Needed: a small pinion that carries from one digit ring of a pipette's counter to the next. Each pipette uses two, so 20,000 a year.

Heights count from the top of the lower ring's drum, on which the pinion rests.

- Axle: 1.5 mm steel, 10.5 mm from the rings' axis.
- Lower ring, to be driven: twenty teeth, 1.2 mm wide, from 6.7 to 8.1 mm radius, at heights 0 to 1.8.
- Upper ring, driving: two such teeth 18° apart, from 2.0 to 4.8. A disc of 8.1 mm radius lies from 3.6 to 4.8, with one gap, between the two teeth. The upper drum begins at 4.8. In the second position these heights are 0.2 mm greater.
- Once a turn of the upper ring, the lower one must advance 36°. Between carries it must be locked.
- Free radius round the axle: 3.8 mm.
- Torque on the rings: at most 40 N·mm.
- Autoclaved at 121 °C, with no access for oiling.

Eight leaves make the count come out: a quarter turn passes two leaves, which move the lower ring two of its twenty teeth, or 36°.

The leaves alternate in height. Four are 3.4 mm high and pass 0.2 mm under the upper ring's disc. The other four are 4.65 mm high and stand beside it. Between carries two long leaves straddle the disc's rim with about 0.1 mm of gap, so the pinion cannot turn until the disc's gap comes round.

The pinion is injection moulded in PVDF, which slides well on steel without oil and bears repeated steam. The bore is 1.6 mm, for 0.1 mm of play on the axle.

The leaves are 0.9 mm wide and reach 3.45 mm from the axis, inside the free radius. If the whole 40 N·mm came through one short leaf, it would carry 40 / 8.1 = 5 N at a lever of 1.45 mm from the 4 mm core. Spread over the leaf's whole height, that would put 5 × 1.45 / (3.4 × 0.9² / 6) = 16 MPa on its root. But the upper ring's teeth touch only the leaf's top 1.4 mm, and 1.2 mm in the second position. If that strip had no help from the rest of the leaf, its root would see 5 × 1.45 / (1.2 × 0.9² / 6) = 45 MPa. The true stress lies between the two. Even the higher figure is below the yield of PVDF homopolymer, about 50 MPa at room temperature, but with little to spare.

CAD program (FreeCAD, mm):

```python
"""Carry pinion. Eight leaves; every other one is long and lies on the locking disc."""

import FreeCAD as App
import Part
from FreeCAD import Vector

RING_PITCH = 10
DISC_Z, DRUM_Z, DRUM_TOP = 1.8, 3, 8.2
PINION_R = 3.45
LEAF_W = 0.9
AXLE_D = 1.5

Z = Vector(0, 0, 1)


def leaves(reach, width, angles, z0, z1):
    """Round-tipped counter teeth."""
    root = 1.5  # inside the boss
    r = width / 2
    a, b = Vector(root, -r, z0), Vector(reach - r, -r, z0)
    c, d = Vector(reach - r, r, z0), Vector(root, r, z0)
    outline = Part.Wire([
        Part.makeLine(a, b),
        Part.Arc(b, Vector(reach, 0, z0), c).toShape(),
        Part.makeLine(c, d),
        Part.makeLine(d, a),
    ])
    leaf = Part.Face(outline).extrude(Vector(0, 0, z1 - z0))
    return [leaf.rotated(Vector(), Z, angle) for angle in angles]


short, long = RING_PITCH - DRUM_TOP + DISC_Z - 0.2, RING_PITCH - DRUM_TOP + DRUM_Z - 0.15

boss = Part.makeCylinder(4 / 2, long).rotated(Vector(), Z, 45)  # seam inside a long leaf
part = boss.multiFuse(
    leaves(PINION_R, LEAF_W, range(0, 360, 90), 0, short)
    + leaves(PINION_R, LEAF_W, range(45, 360, 90), 0, long)
)
part = part.cut(Part.makeCylinder((AXLE_D + 0.1) / 2, long))

result = part.removeSplitter()
Part.show(result)
```
